This shaft pulls a heavy sliding plate in and out by two roller chains. Positions are measured across the machine from its centre line.
- Flange bearings of 50 mm bore are bolted at -1,018 and 1,018 mm and reach 55 mm inward.
- Sprockets of 50 mm bore have their teeth at -830 and 830 mm. Their hubs' middles lie 17 mm further in.
- A gearmotor with a 50 mm hollow output is centred at 1,208 mm; its output ends at 1,302 mm. Its weight and torque reaction bend the shaft with up to 0.44 kN m at the nearer bearing, in the upright plane; the chains pull level.
- Keys are 14 x 9 mm: 45 mm long in the sprockets, 125 mm in the motor. Set screws hold all hubs lengthwise.
- Rated torque is 765 N m, shared by both chains, each pulling 5.55 kN.
- Dry, dusty hall; 30 a year.

Every hub has the same bore and its own set screw, so the shaft needs no shoulders. It is a straight 50 mm bar, 2,316 mm long, and sprockets and bearings slide on from either end.

Each chain pulls 159 mm inside its bearing's middle, which gives 5.55 x 0.159 = 0.88 kN m of bending. The motor adds 0.40 kN m at right angles there, so the bending is 0.97 kN m, or 90 MPa with the keyway taken off the section. The torque adds 33 MPa of shear, together about 107 MPa. C45 bar carries this without heat treatment.

Three keyways, 5.5 mm deep, are milled on one side, so the bar stays clamped in one position: two for the sprockets at -813 and 813 mm, and a long one at 1,208 mm, where the whole torque enters. The bar is sawn, not turned, and oiled against rust, since paint would spoil the fits.

The model, in CadQuery:

```python
"""Plate shaft."""

import cadquery as cq

HALF_W = 1040
MOUNT_T = 10
BEARING_PLATE_T = 12
MOUNT_Y = HALF_W - MOUNT_T - BEARING_PLATE_T
PLATE_CHAIN_Y = 830
# ISO 606 16B-1
CHAIN_TOOTH = 16
CHAIN_HUB_L = 50
CHAIN_BORE = 50
KEY_WIDTH, KEY_LENGTH, KEY_DEPTH = 14, 45, 5.5
MOTOR_KEY_LENGTH = 125  # a hollow output drives two sprockets by one long key
PLATE_GEAR_WIDTH = 160
BRACKET_PLATE = 10
BOSS_L = 78
COLLAR_L = 14
SIDES = (-1, 1)

KEY_OFFSET = (CHAIN_HUB_L - CHAIN_TOOTH) / 2  # From a sprocket's teeth to the middle of its hub.
PLATE_MOTOR_Y = HALF_W + BOSS_L + BRACKET_PLATE + PLATE_GEAR_WIDTH / 2
PLATE_KEYS = {
    MOTOR_KEY_LENGTH: [PLATE_MOTOR_Y],
    KEY_LENGTH: [s * (PLATE_CHAIN_Y - KEY_OFFSET) for s in SIDES],
}

start = 4 - MOUNT_Y
end = PLATE_MOTOR_Y + PLATE_GEAR_WIDTH / 2 + COLLAR_L

result = cq.Workplane("XZ", origin=(0, start, 0)).circle(CHAIN_BORE / 2).extrude(start - end)
for length, places in PLATE_KEYS.items():
    key_seats = (
        cq.Workplane("YZ", origin=(-CHAIN_BORE / 2, 0, 0))
        .pushPoints([(y, 0) for y in places])
        .slot2D(length, KEY_WIDTH)
        .extrude(KEY_DEPTH, both=True)
    )
    result = result.cut(key_seats)
```
